This frame part lies under the flywheel of a one-wheeled balancing toy. It carries the flywheel's lower bush and the wheel's gear unit.

Datum: flywheel axis; z = 0 is 2.1 mm below the flywheel's rim, whose radius is 39.3; x across, y fore and aft, front at −y (mm).
- Flywheel: underside at z 2.1 at the rim, and at z 3.7 or higher within radius 28.
- Upper frame: four pillars end at z 7.1, at (±22.5, ±40), with sockets 5.9 wide and 1.6 deep. Keys (shank 3.4, bit 5.2 × 1.2) enter with the bit along y and lock under z −3.
- Bush: 5 across, 2 long, top at z 3.1.
- Guard pegs: 3.45 × 3.7 at (±28.3, ±35.3), shoulders at z 0.8.
- Gear unit: a case between two cheeks, with inner faces at x −6 and 4, and outsides that reach x −10 and 7.7; top edges at z −1.6, y ±17; gears reach z −0.3 within y ±12.5. Its keys (shank 2.4, bit 3.8 × 1.2) run along x at y ±16, z −13.5, and enter with the bit along z.
- Landing: 86 N up from the gear unit, 29 N down on the bush.
- Indoors; 300,000 a year.

The deck has to pass a landing from the gear unit to four distant pillars, in little height. I mould it in ABS as a 1.6 mm plate with a 3 mm deep rim. Ribs that reach down to z −5.8 frame the gear unit's top and run out to the pillars, getting shallower.

The gears reach higher than the plate's underside, so a panel over them is raised. It carries the bush on a ledge, centred by six small crush ribs.

Two end walls, 2 mm thick and 9.95 mm wide, fit between the gear unit's inner faces with 0.05 mm of play. Each ends in a tube for a key, which two slides in the mould form. The walls flare into wide roots, hollowed from above to avoid thick sections. Draft makes these roots up to 0.04 mm wider than the gap at the gear unit's top edges, so the last 2 mm go home with a light squeeze.

Split spigots, 5.7 mm across, locate the upper pillars and leave a way for the key's bit.

CAD program (build123d, mm):

```python
"""Lower deck. Origin: the middle of the plate's top. The gear case slides up into a frame of ribs, over two end walls."""

import math
from build123d import *

DRAFT = 0.6  # degrees, on the deeper walls along a mould's pull
SLOPE = math.tan(math.radians(DRAFT))
WALL = 1.2
CRUSH_D = 1
LEAD = 0.3  # lead-in chamfers
Z_AXLE = 14.5
Z_LOWER = 43.7  # top of the lower deck
Z_SEAM = 50.8  # where the half pillars meet
LONG_KEY = (3.4, 5.2, 20.5, 6, 5.3)
SHORT_KEY = (2.4, 3.8, 13.2, 5.4, 4.6)
KEY_BIT_T = 1.2
KEY_PLAY = 0.2
PILLAR_X, PILLAR_Y, PILLAR_D = 22.5, 40, 7.8
SPIGOT_D, SPIGOT_H = 5.7, 1.5
LUG_D, LUG_BORE = 6.5, 3.6
LUG_WEB = (3.4, 4)  # length and width of the tie from a lug to its pillar
GUARD_X, GUARD_Y = 28.3, 35.3
LOWER_R, LOWER_RIM = 45.5, 3
LOWER_T, WAIST_X = 1.6, 20
FRAME_X, FRAME_H = 11, 5.8  # ribs round the top of the gear case, and from there to the pillars
LOWER_LUG_H = 3.8
HOOD_Y, HOOD_H = 12.6, 0.2  # raised panel over the gears
EJECTOR_X, EJECTOR_Y, EJECTOR_D, EJECTOR_SINK = 14.5, 37, 4.5, 0.1  # round marks on the lower deck
ARROW_Y, ARROW_W, ARROW_H = (37.5, 41, 44), (1.2, 3), 0.3  # points to the front: tail, barbs and tip
FORK_X = (-6, 4)  # inner faces of the cheeks
TUBE_Y, TUBE_Z, TUBE_D = 16, 15.7, 5.6
CHEEK_Y = TUBE_Y + 1  # half the width of its top edge
END_WALL_T, FORK_PLAY = 2, 0.05
HANGER_Y, HANGER_H = 19, (6, 9.5)  # the end walls flare into hollow roots, between these depths under the deck's top
BUSH_D, BUSH_L, BUSH_SEAT, BUSH_PLAY = 5, 2, 0.9, 0.15
BUSH_RIBS, BUSH_CRUSH = 6, 0.04  # the ribs centre the bush; it lies between a ledge and the flywheel's hub
UP = (Align.CENTER, Align.CENTER, Align.MIN)
DOWN = (Align.CENTER, Align.CENTER, Align.MAX)
SIDES = (-1, 1)


def corners(x, y):
    return [(i * x, j * y) for j in SIDES for i in SIDES]


def arc_x(y, apex, end):
    """x at y on the arc that runs from end = (x, y) through (apex, 0)."""
    r = ((apex - end[0]) ** 2 + end[1] ** 2) / (2 * (apex - end[0]))
    return apex - r + math.sqrt(r**2 - y**2)


TUBE_INNER = TUBE_Y - TUBE_D / 2 - 0.05


def drafted(outline, z0, z1):
    """A prism of the outline from z0 to z1 that narrows by the draft on its way."""
    prism = Solid.extrude(Pos(0, 0, z0) * outline.face(), (0, 0, z1 - z0))
    walls = [f for f in prism.faces() if abs(f.normal_at().Z) < 0.5]
    return prism.draft(walls, Plane((0, 0, z0), z_dir=(0, 0, z1 - z0)), DRAFT)


def post(d, z0, z1):
    """A round post or core pin, d across at z0, that narrows by the draft toward z1."""
    return Solid.make_cone(d / 2, d / 2 - abs(z1 - z0) * SLOPE, abs(z1 - z0), Plane((0, 0, z0), z_dir=(0, 0, z1 - z0)))


def block(x, y, z0, z1):
    """A drafted block over the spans x and y, full size at z0."""
    return drafted(Pos(sum(x) / 2, sum(y) / 2) * Face.make_rect(abs(x[1] - x[0]), abs(y[1] - y[0])), z0, z1)


def rod(a, b, d):
    return Solid.make_cylinder(d / 2, math.dist(a, b), Plane(a, z_dir=Vector(b) - Vector(a)))


def keyhole(key, z0, z1):
    """The core pin for a key: a bore with a way for the bit along y, narrowest at z1."""
    extra = KEY_PLAY + 2 * abs(z1 - z0) * SLOPE
    way_x, way_y = (KEY_BIT_T + extra) / 2, (key[1] + extra) / 2
    return post(key[0] + extra, z0, z1) + block((-way_x, way_x), (-way_y, way_y), z0, z1)


def mouth(d, z, way, lead=LEAD):
    """The lead-in of a bore of d that opens at z toward way (1 up, -1 down)."""
    return Solid.make_cone(d / 2 + lead, d / 2 - LEAD, lead + LEAD, Plane((0, 0, z), z_dir=(0, 0, -way)))


def peg(d, z0, z1, lead=LEAD):
    """A straight peg from z0 with a lead-in on its end at z1."""
    pin = rod((0, 0, z0), (0, 0, z1), d)
    return pin.chamfer(lead, None, [pin.edges().filter_by(GeomType.CIRCLE).sort_by_distance((0, 0, z1))[0]])


def crush_rib(crest, z0, z1):
    """A round rib on a wall, with its crest at x = crest and a lead-in at z1."""
    return Pos(crest + CRUSH_D / 2, 0) * peg(CRUSH_D, z0, z1)


def spigot(z):
    """Two jaws round a keyhole that locate the half pillar above."""
    way = block((-KEY_BIT_T / 2 - 0.25, KEY_BIT_T / 2 + 0.25), (-SPIGOT_D, SPIGOT_D), z + SPIGOT_H, z)
    return peg(SPIGOT_D, z, z + SPIGOT_H) - way - rod((0, 0, z), (0, 0, z + SPIGOT_H), LONG_KEY[0] + KEY_PLAY + 0.25)


def lug_web(x, y):
    """The outline that ties a guard's lug to its pillar, in the corner of signs x and y."""
    a, b = Vector(x * PILLAR_X, y * PILLAR_Y), Vector(x * GUARD_X, y * GUARD_Y)
    return Pos((a + b) / 2) * Rot(0, 0, math.degrees(math.atan2((b - a).Y, (b - a).X))) * Face.make_rect(*LUG_WEB)


def lower_outline():
    with BuildSketch() as outline:
        Circle(LOWER_R)
        Rectangle(2 * PILLAR_X, 2 * LOWER_R + 1, mode=Mode.INTERSECT)
        Rectangle(2 * GUARD_X, 2 * GUARD_Y + 2)
        for side in SIDES:
            with BuildLine():
                ThreePointArc((side * GUARD_X, -GUARD_Y + 2), (side * WAIST_X, 0), (side * GUARD_X, GUARD_Y - 2))
                Polyline((side * GUARD_X, GUARD_Y - 2), (side * LOWER_R, 0), (side * GUARD_X, -GUARD_Y + 2))
            make_face(mode=Mode.SUBTRACT)
    return outline.sketch


def tube_bore(end, x0, x1):
    return Plane.YZ.location * Pos(end * TUBE_Y, Z_AXLE + TUBE_Z - Z_LOWER) * keyhole(SHORT_KEY, x0, x1)


def deck_rib(a, b, depth_a, depth_b):
    """A drafted rib under the lower deck from a to b, whose edge runs from one depth to the other."""
    across = Vector(a[1] - b[1], b[0] - a[0]).normalized()
    sections = [Wire.make_polygon([Vector(*at, -depth) + across * side * (WALL / 2 - (depth - LOWER_T) * SLOPE) for side, depth in ((-1, 1), (1, 1), (1, low), (-1, low))])
                for at, low in ((a, depth_a), (b, depth_b))]
    return Solid.make_loft(sections, ruled=True)


def hanger(end):
    """An end wall of the gear case, with the tube for a fork key. It flares into a wide root."""
    tube_z, (root, neck) = Z_AXLE + TUBE_Z - Z_LOWER, HANGER_H
    middle, half = sum(FORK_X) / 2, (FORK_X[1] - FORK_X[0] - FORK_PLAY) / 2
    inner, wall, foot = TUBE_INNER + tube_z * SLOPE, TUBE_INNER + END_WALL_T, tube_z - TUBE_D / 2
    outline = [(TUBE_INNER, tube_z), (wall, tube_z), (wall, -neck), (HANGER_Y - root * SLOPE, -root), (inner + root * SLOPE, -root)]
    with BuildPart() as part:
        with BuildSketch(Plane.YZ.offset(middle)):
            Polygon(*[(end * y, z) for y, z in outline][::end], align=None)
            with Locations((end * TUBE_Y, tube_z)):
                Circle(TUBE_D / 2)
        extrude(amount=half, both=True)
        # Lead-in for the cheeks
        with BuildSketch(Plane.XZ):
            with Locations((middle, 0)):
                Rectangle(2 * half, -2 * foot)
            chamfer(vertices().group_by(Axis.Y)[0], 2 * LEAD)
        extrude(amount=2 * HANGER_Y, both=True, mode=Mode.INTERSECT)
        add(block((middle - half - root * SLOPE, middle + half + root * SLOPE), (end * inner, end * HANGER_Y), 0, -root))
        for x in FORK_X:
            add(tube_bore(end, x, middle), mode=Mode.SUBTRACT)
    return part.part


def hanger_core(end):
    """What makes a box of that root, from above."""
    (root, neck), near = HANGER_H, TUBE_INNER + END_WALL_T - 0.5
    outline = [(TUBE_INNER, 0), (TUBE_INNER, LOWER_T - neck), (near + 0.4, LOWER_T - neck), (HANGER_Y, LOWER_T - root), (HANGER_Y, 0)]
    prism = Solid.extrude(Face(Wire.make_polygon([(FORK_X[0], end * y, z) for y, z in outline])), (FORK_X[1] - FORK_X[0], 0, 0))
    return prism & block((FORK_X[0] + WALL, FORK_X[1] - WALL), (end * near, end * (HANGER_Y - WALL)), 0, -neck)


seam, frame_y = Z_SEAM - Z_LOWER, CHEEK_Y + 0.15 + WALL / 2
waist = arc_x(frame_y, -WAIST_X, (-GUARD_X, GUARD_Y - 2)) + WALL / 2
with BuildPart() as deck:
    add(drafted(lower_outline(), 0, -LOWER_RIM))
    with BuildSketch(Plane.XY.offset(-LOWER_RIM)):
        add(lower_outline())
        offset(amount=-LOWER_T, kind=Kind.INTERSECTION)
    extrude(amount=LOWER_RIM - LOWER_T, mode=Mode.SUBTRACT)
    # Raised panel over the gears, and the seat of the flywheel's bush
    with Locations((sum(FORK_X) / 2, 0, -LOWER_T)):
        Box(FORK_X[1] - FORK_X[0] + 2 * WALL, 2 * (HOOD_Y + WALL), LOWER_T + HOOD_H + WALL, align=UP)
        Box(FORK_X[1] - FORK_X[0], 2 * HOOD_Y, LOWER_T + HOOD_H, align=UP, mode=Mode.SUBTRACT)
    seat, top = HOOD_H + BUSH_SEAT, HOOD_H + BUSH_SEAT + BUSH_L
    add(rod((0, 0, HOOD_H), (0, 0, top), BUSH_D + 2 * WALL))
    add([rod((0, 0, HOOD_H), (0, 0, seat), BUSH_D - WALL), rod((0, 0, seat), (0, 0, top), BUSH_D + BUSH_PLAY), mouth(BUSH_D, top, 1)], mode=Mode.SUBTRACT)
    with PolarLocations(0, BUSH_RIBS, 30):
        add(crush_rib(BUSH_D / 2 - BUSH_CRUSH, seat, top - LEAD))
    # Ribs that lead the wheel's load to the pillars
    for side in SIDES:
        add(deck_rib((side * FRAME_X, -frame_y), (side * FRAME_X, frame_y), FRAME_H, FRAME_H))
        add(deck_rib((-FRAME_X - 1, side * frame_y), (FRAME_X + 1, side * frame_y), FRAME_H, FRAME_H))
    for x, y in corners(1, 1):
        add(deck_rib((x * FRAME_X, y * frame_y), (x * PILLAR_X, y * PILLAR_Y), FRAME_H, LOWER_RIM - 0.4))
        add(deck_rib((x * (FRAME_X + 1), y * frame_y), (-x * waist, y * frame_y), FRAME_H, LOWER_RIM - 0.1))
    for end in SIDES:
        add(hanger(end))
        add(hanger_core(end), mode=Mode.SUBTRACT)
    # Half pillars and lugs
    for x, y in corners(1, 1):
        add(drafted(lug_web(x, y), 0, -LOWER_RIM))
    with Locations(*corners(PILLAR_X, PILLAR_Y)):
        add([post(PILLAR_D - 0.06, 0, seam), post(PILLAR_D - 0.06, 0, -LOWER_RIM)])
        add(keyhole(LONG_KEY, seam, -LOWER_RIM), mode=Mode.SUBTRACT)
        add(spigot(seam))
    with Locations(*corners(GUARD_X, GUARD_Y)):
        add([post(LUG_D, 0, -LOWER_RIM), post(LUG_D, 0, LOWER_LUG_H - LOWER_RIM)])
        Cylinder(LUG_BORE / 2, 2 * LOWER_RIM, mode=Mode.SUBTRACT)
        add(mouth(LUG_BORE, LOWER_LUG_H - LOWER_RIM, 1), mode=Mode.SUBTRACT)
    # Round marks and arrow
    with Locations(*corners(EJECTOR_X, EJECTOR_Y)):
        Cylinder(EJECTOR_D / 2, EJECTOR_SINK, align=DOWN, mode=Mode.SUBTRACT)
    (tail, barbs, tip), (stem, head) = ARROW_Y, ARROW_W
    half = [(head / 2, -barbs), (stem / 2, -barbs), (stem / 2, -tail)]
    with BuildSketch():
        Polygon((0, -tip), *half, *[(-x, y) for x, y in half[::-1]], align=None)
    extrude(amount=ARROW_H)

result = deck.part
```
